Spray mix is poured into a drone's tank through this neck, several times an hour. The tank is HDPE with a 3.5 mm wall and has a 116 mm hole in its flat top. The cap has an M142 × 3 thread, reaches 15 mm below the neck's rim, and presses a foam gasket of 126 mm inside diameter onto that rim. A basket strainer hangs inside and lifts out by hand: its body is 110 mm across at the top, under a rim 128 mm across and 2 mm thick. The joint to the tank must stay tight under sloshing, knocks from the filling hose, pesticides and sun. One per aircraft, 1,500 a year.

A joint that never leaks is best made without a seal. If the neck is HDPE like the tank, it can be spin-welded on. Its foot is a flat ring from 116 to 143 mm diameter, which gives a wide weld, and a 115.7 mm spigot, 3 mm long, centres it in the hole while it spins. The foot has 0.5 mm to melt; with only 0.03 mm, less than a moulded tank top is out of flat, the weld could miss in places and leak. The neck is therefore moulded 24.5 mm high above its spigot and welded down by 0.5 mm, after which the spigot ends flush with the inside of the 3.5 mm wall.

The neck stands 24 mm above the tank. The upper 15 mm carry the thread, as deep as the cap reaches. A 4 mm run-out groove follows, and 5 mm of plain foot remain. I injection mould the body and chase the thread on a lathe, which saves an unscrewing or split mould at only 1,500 a year.

Inside, the bore is 132 mm, so the basket's 128 mm rim drops in freely. It rests on a ledge 3.5 mm above the tank's top, round an opening of 110.7 mm. The wall behind the thread groove is still 3 mm thick.

CAD program (FreeCAD, mm):

```python
"""Filler neck."""

import FreeCAD as App
import Part
from FreeCAD import Vector

FILLER_D = 142
FILLER_BORE = 116
NECK_HIGH = 24
NECK_THREAD = 15
NECK_RELIEF = 4
NECK_FOOT = 3.5


def turned(profile):
    """Revolves (radius, height) about the Z axis."""
    points = [Vector(x, 0, z) for x, z in profile]
    face = Part.Face(Part.makePolygon([*points, points[0]]))
    return face.revolve(Vector(0, 0, 0), Vector(0, 0, 1), 360)


def box_points(u0, u1, v0, v1):
    return [(u0, v0), (u1, v0), (u1, v1), (u0, v1)]


THREAD_DEEP = 1.6
WELD_MELT = 0.5  # the neck is welded down by this much


def neck_moulding(d, port):
    """Spin-welded neck with a spigot for the tank's port; its rim is on z = 0."""
    r, foot, spigot = d / 2, -NECK_HIGH - WELD_MELT, port / 2 - 0.15
    return turned([
        (r - 4.7, 0),
        (r + 0.2, 0),
        (r + 0.5, foot),
        (spigot, foot),
        (spigot - 0.1, foot - 3),
        (spigot - 2.6, foot - 3),
        (spigot - 2.5, NECK_FOOT - NECK_HIGH),
        (r - 5, NECK_FOOT - NECK_HIGH),
    ])


def neck_profile(d):
    return [(d / 2 - 1, 0), (d / 2, -1), (d / 2, -NECK_THREAD - NECK_RELIEF), (d / 2 + 1, -NECK_THREAD - NECK_RELIEF)]


d = FILLER_D
port = FILLER_BORE

neck = neck_moulding(d, port)
neck = neck.cut(turned([*neck_profile(d), (d / 2 + 1, 0)]))
neck = neck.cut(turned(box_points(d / 2 - THREAD_DEEP - 0.3, d, -NECK_THREAD - NECK_RELIEF, -NECK_THREAD)))

result = neck.removeSplitter()
Part.show(result)
```
